Design the toothed wheel that drives a mower's rubber track. Each machine has two; we build 150 machines a year.

The track has a link pitch of 60 mm, measured at its cords, which lie 8 mm outside its inner face. Its drive holes are 29 mm long and 20 wide. Guide horns stand inward on both sides of the holes, with a 24 mm gap between them. From the inner face to the lugs' tips, the track is 30 mm thick. The wheel's axis is 155 mm above the ground, and the track beneath it should clear hard ground.

The wheel sits on a hub with a 40 mm spigot and an 84 mm flange, with six M8 threads on a 62 mm circle. A ring of 80 mm outside diameter clamps it from the other side. Torque reaches 300 N m. Sand and grit pass through with the grass.

The pitch fixes the radius once the tooth count is chosen. Thirteen teeth give 13 × 60 / 2π = 124 mm at the cords and 116 at the track's inner face. That leaves 155 − 116 − 30 = 9 mm to the ground. Fourteen teeth would just touch it.

The load is small. All of 300 N m on one tooth is 2,420 N, and even at the tip it bends the 23 mm wide root by only about 27 MPa. Grit decides the material: 450 HB wear plate, 15 mm thick, which a laser can cut to the finished tooth shape with no later hardening. The plate has 2.5 mm of play at each side in the track's holes.

The teeth taper to 12 mm at the tip, with rounded corners, to enter the holes freely. Six windows outside the hub's flange lighten the disc. The clamped faces stay free of paint, so the joint doesn't settle.

CAD program (build123d, mm):

```python
"""Sprocket."""

import math
from functools import cache
from build123d import *

CLEAR = {4: 4.5, 6: 6.6, 8: 9, 10: 11, 12: 13}
SPROCKET_R = 116
SPROCKET_TIP = 131
SPROCKET_T = 15
SPROCKET_TEETH = 13
HUB_BOLTS = 62
HUB_SPIGOT = 40


def polar(r, angle):
    return r * math.cos(math.radians(angle)), r * math.sin(math.radians(angle))


def corners(points, radii, close):
    """Lines through the points, with an arc of that radius at each corner."""
    points, runs = [Vector(*p) for p in points], []
    for k, (p, r) in enumerate(zip(points, radii)):
        if r and (close or 0 < k < len(points) - 1):
            a, b = (points[k - 1] - p).normalized(), (points[(k + 1) % len(points)] - p).normalized()
            half = math.radians(a.get_angle(b)) / 2
            runs.append([p + a * (r / math.tan(half)), p + (a + b).normalized() * (r / math.sin(half) - r), p + b * (r / math.tan(half))])
        else:
            runs.append([p])
    edges = []
    for k, run in enumerate(runs):
        if len(run) == 3:
            edges.append(Edge.make_three_point_arc(*run))
        if (close or k < len(runs) - 1) and (run[-1] - runs[(k + 1) % len(runs)][0]).length > 1e-6:
            edges.append(Edge.make_line(run[-1], runs[(k + 1) % len(runs)][0]))
    return Wire(edges)


def outline(*points):
    """A face through (x, y) or (x, y, corner radius)."""
    face = Face(corners([p[:2] for p in points], [p[2] if len(p) > 2 else 0 for p in points], True))
    return face if face.normal_at().Z > 0 else -face


HUB_HOLES = [polar(HUB_BOLTS / 2, 60 * k + 30) for k in range(6)]


@cache
def make_sprocket():
    root = SPROCKET_R - 0.3
    with BuildPart() as sprocket:
        with BuildSketch():
            Circle(root)
            with PolarLocations(0, SPROCKET_TEETH, start_angle=180):
                add(outline((root - 5, -13.5), (SPROCKET_TIP, -6, 3), (SPROCKET_TIP, 6, 3), (root - 5, 13.5)))
            with PolarLocations(0, 6):
                add(outline((50, -13, 7), (92, -35, 8), (100, 0, 40), (92, 35, 8), (50, 13, 7)), mode=Mode.SUBTRACT)
            Circle(HUB_SPIGOT / 2 + 0.15, mode=Mode.SUBTRACT)
            with Locations(*HUB_HOLES):
                Circle(CLEAR[8] / 2, mode=Mode.SUBTRACT)
        extrude(amount=SPROCKET_T)
    return sprocket.part


result = make_sprocket()
```
